The tip of a patient's thumb, 65 to 75 mm round, rests in this cradle at the end of a powered link, and must be able to swivel 60 degrees each way and no further. Take the swivel axis as y, with x along the thumb and z toward it: the link's inner face is at y -5.3, a 7.5 mm bush ends at y -5 with an M3 x 6 screw through it, and the link has a recess 1.2 mm deep below the axis, whose flanks stop a 2 mm wide lug within 6.1 mm of the axis. A soft band 10 mm wide and 1 mm thick runs round thumb and cradle, centred at x 9.5, and both its ends, with 2.4 mm holes, fasten at one point on the side away from the link. The thumb pushes with up to 17 N; 100 a year, wiped clean.

One piece has to be trough, swivel and band anchor, which suits PA12 printed from powder with the trough upright.

The trough is 19.5 mm long with an inside radius of 10.3 mm, and the skin lies 3.3 mm above the swivel axis. Its side walls are 1.2 mm thick. Underneath it is thicker, and a step on the outer side gives the band's inner end a place to lie, so the second layer passes over it smoothly.

A 7.5 mm stem along the axis matches the bush and takes an M3 insert, since the screw would strip a thread in nylon when it is changed. Below it, a 2 mm lug reaches 0.9 mm into the link's recess and ends the swing at both flanks.

The band's peg is 2.2 mm thick, with 2.2 mm under its 4.2 mm head. That is room for two 1 mm layers, and the head keeps them on.

The part in build123d (millimetres):

```python
"""Thumb cradle. A trough under the thumb's tip, with the peg that both ends of the band are buttoned on."""

import math
from build123d import *

LINK_IN = -5.3
LINK_EYE_R = 6.3
BUSH_D = 7.5
CRADLE_Y = -5
LUG_W = 2
LUG_DEPTH = 0.9
BAND_T = 1
BAND_FROM = 4.5
BAND_PEG_D = 2.2
BAND_HEAD_D = 4.2
BAND_HEAD_H = 0.8
THUMB_BAND_R = 11.5
THUMB_BAND_W = 10
THUMB_TROUGH_T = 1.2
THUMB_BAND_START = 25
TROUGH_Z, TROUGH_FROM = 3.3, 4  # the skin above the swivel, and the trough's end beside it


def polar(r, degrees):
    return r * math.cos(math.radians(degrees)), r * math.sin(math.radians(degrees))


def across(x):
    """Sketches in y and z; extrudes toward +x."""
    return Plane.YZ.offset(x)


def block(x, y, z, mode=Mode.ADD):
    """A box between (from, to) on each axis."""
    with Locations((min(x), min(y), min(z))):
        Box(abs(x[1] - x[0]), abs(y[1] - y[0]), abs(z[1] - z[0]), align=Align.MIN, mode=mode)


def boss(at, way, d, length, mode=Mode.ADD):
    with Locations(Plane(at, z_dir=way)):
        Cylinder(d / 2, length, align=(Align.CENTER, Align.CENTER, Align.MIN), mode=mode)


def bore(at, way, d, depth):
    boss(at, way, d, depth, Mode.SUBTRACT)


def insert_seat(at, way, screw, length):
    """The hole for a heat-set insert, with room for the screw's tip under it."""
    bore(at, way, screw + 1, length)
    bore(at, way, screw + 0.3, length + 2.2)


X = Vector(1, 0, 0)
Y = Vector(0, 1, 0)


def band_axis(radius, trough):
    """The middle of a band's loop, as (y, z) in its cradle."""
    return CRADLE_Y + BAND_T + radius, TROUGH_Z - trough + radius


def cradle_stem(length):
    """The boss that the swivel screw goes into, and the lug that limits the swing."""
    boss((0, CRADLE_Y, 0), Y, BUSH_D, length)
    block((-LUG_W / 2, LUG_W / 2), (LINK_IN - LUG_DEPTH, CRADLE_Y + 2.5), (0.2 - LINK_EYE_R, -BUSH_D / 2 - 0.3))
    block((-LUG_W / 2, LUG_W / 2), (CRADLE_Y, CRADLE_Y + 2.5), (0.2 - LINK_EYE_R, -3))


def band_peg(at, way, layers):
    """A headed peg that so many layers of a band are buttoned on."""
    length = layers * (BAND_T + 0.1)
    boss(at - way, way, BAND_PEG_D, 1 + length)
    boss(at + way * length, way, BAND_HEAD_D, BAND_HEAD_H)


THUMB_LOOP = Vector(BAND_FROM + THUMB_BAND_W / 2, *band_axis(THUMB_BAND_R, THUMB_TROUGH_T))

_, y, z = THUMB_LOOP
radius, step, length = THUMB_BAND_R, BAND_T + 0.1, TROUGH_FROM + BAND_FROM + THUMB_BAND_W + 1
with BuildPart() as cradle:
    with BuildSketch(across(-TROUGH_FROM)):
        with Locations((y + step / 2, z - step)):
            Circle(radius + step / 2)
        with Locations((y, z - polar(radius, THUMB_BAND_START)[1] - 0.8)):
            Rectangle(3 * radius, 3 * radius, align=(Align.CENTER, Align.MIN), mode=Mode.SUBTRACT)
        with Locations((y, z)):
            Circle(radius)
            with Locations((0, 3)):
                Rectangle(3 * radius, radius, align=(Align.CENTER, Align.MIN), mode=Mode.SUBTRACT)
            with Locations((0, -step)):
                Rectangle(2 * radius, radius, align=(Align.MAX, Align.MIN), mode=Mode.SUBTRACT)
    extrude(amount=length)
    cradle_stem(1.5 * radius)
    band_peg(THUMB_LOOP + Y * radius, Y, 2)
    bore((-TROUGH_FROM, y, z), X, 2 * (radius - THUMB_TROUGH_T), length)
    insert_seat((0, CRADLE_Y, 0), Y, 3, 4)

result = cradle.part
```
